- Lines the left wall inside a gun safe, so that guns are not scratched and the fire board does not show.
- Wall area to cover: 701 mm deep by 1,386 mm high, between the floor and roof linings. Datum: its front lower corner; sizes run back, then up.
- These lie directly on the board and must stay uncovered:
  - light bar: 32 to 50 back, 443 to 1,193 up
  - socket bracket: 58.5 to 203.5 back, 938 to 988 up
  - shelf cleat: 119 to 659 back, at 1,211 to 1,236 up or, for long guns, at 1,306 to 1,331
- The owner may move the cleat later.
- It comes in through a doorway of 500 × 1,250 mm.
- Load: rubbing only. Dry room.
- 300 a year.

A soft sheet that can be rolled up passes the doorway and opens out inside, so I use 4 mm felt, glued to the board. It is one flat outline, cut by laser with no tooling.

The fittings need a hard seat, so the felt has a window for each, 1 mm larger all round to allow for hand laying. Corners have a 1 mm radius. Both cleat heights are cut from the start, because an owner cannot cut a neat window in glued felt. The price is a strip of bare board at whichever height is not in use.

The tightest place is between light bar and bracket, where 6.5 mm of felt remains. It is held by glue over its whole face, but must be laid with care.

The model, in CadQuery:

```python
"""Left carpet.

The origin is the middle of the sheet, on its glued face; x runs back and y up.
The brief's datum, the front lower corner, is at x = -350.5, y = -693.
Names in _Y and _Z are places in the safe, from its front face and its underside.
"""

import cadquery as cq

D = 800
H = 1500
T = 3                                   # sheet of body and door
LIP_Y = 70.5
BOARD, FLOOR_LAYERS, CARPET = 25, 3, 4
WALL_Y = D - T - BOARD
ROOF_Z = H - T - BOARD
FLOOR_Z = T + FLOOR_LAYERS * BOARD
LINE_Y = LIP_Y + 0.5                    # the panels begin behind the jamb
CARPET_L = WALL_Y - LINE_Y
CARPET_Y = LINE_Y + CARPET_L / 2
ROOM_Z = (ROOF_Z + FLOOR_Z) / 2
WALL_H = ROOF_Z - FLOOR_Z - 2 * CARPET
SHELF_Z = 1318
SHELF_RISE = 95                         # from the cleat's lower place to its upper one, for long guns
CLEAT = 25
CLEAT_L = 540
CLEAT_Y = 460
HOLDER_L = 145
HOLDER_H = 50
HOLDER_Y = 202
HOLDER_Z = 195
HOLDER_PITCH = 175
HOLDER_ZS = [HOLDER_Z + k * HOLDER_PITCH for k in range(7)]
LAMP_Y, LAMP_Z, LAMP_L, LAMP_W = 112, 900, 750, 18  # an upright light bar on each wall; its sensor sees the doorway
LAMP_TOP = LAMP_Z + LAMP_L / 2
INLET_Z = HOLDER_ZS[5]
holder_zs = [INLET_Z]

windows = [(CLEAT_Y, SHELF_Z + rise, CLEAT_L, CLEAT) for rise in (0, SHELF_RISE)] + [(HOLDER_Y, z, HOLDER_L, HOLDER_H) for z in holder_zs]
windows.append((LAMP_Y, LAMP_TOP, LAMP_W, LAMP_L))

result = cq.Workplane("XY").rect(CARPET_L, WALL_H).extrude(CARPET)
for y, top, length, height in windows:
    window = (
        cq.Workplane("XY")
        .center(y - CARPET_Y, top - height / 2 - ROOM_Z)
        .rect(length + 2, height + 2)
        .extrude(CARPET)
        .edges("|Z")
        .fillet(1)
    )
    result = result.cut(window)
```
